The table joins the output shaft of a small swivel drive to the gripper head below it. Heights count upward from the face where the head bolts on.

- Shaft: 12 mm, with a key 2 mm wide that stands out 0.8 mm toward +X. A nut below clamps the table against a shim, 18 mm across, at 6.3 mm.
- The fixed body above has a bearing boss, 32 mm across, whose face is at 6.8 mm. Its underside is at 11 mm.
- Head: 30 mm wide along Y, with M3 screws at (±13, ±11) that reach 3 mm in, and 3 mm dowels at (0, ±11).
- Some users add a clamp adapter with M3 screws and 5 mm centring sleeves at (0, ±17), and switch cams hooked round the rim.
- Load: 340 N sideways along Y, 36 mm below the face and 17 mm off the axis.
- Yearly need: 600.

The floor can be only 6.3 mm thick, and the head's screws get 3 mm of thread in it. The side load tips the head with 340 x 36 = 12.2 Nm, or about 235 N on each of two screws. Steel threads carry that at this depth, so the table is turned from C45 bar and blackened.

It is 42 mm across and 10.3 high, 0.7 mm below the body. A recess 33 mm across takes in the bearing boss with 0.5 mm to spare all round and below, so the boss costs no height.

The bore is 12.02 mm, with a broached keyway through the floor. The M3 core holes stop 0.9 mm short of the recess, while the dowel holes go through. The cam groove in the rim is 38.5 mm across at its bottom with sloping flanks, and leaves a 2.75 mm wall to the recess.

The clamp adapter's seats stay at y = ±17, where its users need them, so the head must make room. As drawn, its plain sides at y = ±15 cover 0.5 mm of each seat, and foul the 5.5 mm heads of the adapter's M3 screws, which come from below, by 0.75 mm. So the head's designer is asked for a groove in each of these sides, over the head's full height and of 3 mm radius about the screw's axis. That is 1 mm deep, clears the screw's head by 0.25 mm, and leaves 1.5 mm to the dowel's hole. On a head without the grooves, the adapter can't be used.

CAD program (build123d, mm):

```python
"""Rotary table."""

from build123d import *

BREAK = 0.3  # small lead-in
SLIP = 0.02  # locating clearance on a diameter
PITCH = {2: 0.4, 3: 0.5, 4: 0.7, 5: 0.8}  # ISO metric coarse threads
DOWEL_D = 3
LOWER_BEARING = (12, 28, 8)
KEY_W = 2
KEY_WAY = 7
TABLE_D, TABLE_H, TABLE_GROOVE, TABLE_FLANK = 42, 10.3, (38.5, 3.3, 9.3), 0.8  # cam groove: diameter, from, to; rise of its flanks
TABLE_RECESS = (33, 6.3)  # for the body's boss: diameter, and the height of its floor
ADAPTER_Y, ADAPTER_SEAT = 17, (5, 1.5)  # M3 with sleeve seats, for the clamp adapter
TABLE_TAP = 4.4
HEAD_SCREW = (13, 11)
HEAD_DOWEL_Y = 11
HANGING = (Align.CENTER, Align.CENTER, Align.MAX)


def outline(points, plane=Plane.XY):
    with BuildSketch(plane) as sketch:
        with BuildLine():
            Polyline(*points, close=True)
        make_face()
    return sketch.sketch


def half_section(points):
    """The half section of a round piece, from (diameter, z) corners."""
    return outline([(d / 2, z) for d, z in points], Plane.XZ)


def drill_depth(d, thread):
    """How deep the core hole of a blind thread goes."""
    return round(thread + 2 * PITCH[d], 1)


def tapped_hole(d, depth):
    Hole(d / 2, depth)
    Hole((d - PITCH[d]) / 2, drill_depth(d, depth))


def chamfered_mouth(d, size=BREAK):
    Cone(d / 2, d / 2 + size, size, align=HANGING, mode=Mode.SUBTRACT)


def reamed_hole(d, depth, lead=BREAK):
    Hole(d / 2, depth)
    chamfered_mouth(d, lead)


(groove_d, low, high), (recess_d, floor), bore = TABLE_GROOVE, TABLE_RECESS, LOWER_BEARING[0] + SLIP
with BuildPart() as table:
    revolve(half_section([(bore, 0), (TABLE_D - 2 * BREAK, 0), (TABLE_D, BREAK), (TABLE_D, low), (groove_d, low + TABLE_FLANK), (groove_d, high - TABLE_FLANK), (TABLE_D, high),
                          (TABLE_D, TABLE_H), (recess_d, TABLE_H), (recess_d, floor), (bore + 2 * BREAK, floor), (bore, floor - BREAK)]), Axis.Z)
    Box(KEY_WAY, KEY_W, floor, align=(Align.MIN, Align.CENTER, Align.MIN), mode=Mode.SUBTRACT)
    with Locations(Rotation(180, 0, 0)):
        with GridLocations(2 * HEAD_SCREW[0], 2 * HEAD_SCREW[1], 2, 2):
            tapped_hole(3, TABLE_TAP)
        with Locations((0, -HEAD_DOWEL_Y), (0, HEAD_DOWEL_Y)):
            reamed_hole(DOWEL_D + SLIP, floor)
        with Locations((0, -ADAPTER_Y), (0, ADAPTER_Y)):
            tapped_hole(3, TABLE_TAP)
            Hole(ADAPTER_SEAT[0] / 2, ADAPTER_SEAT[1])

result = table.part
```
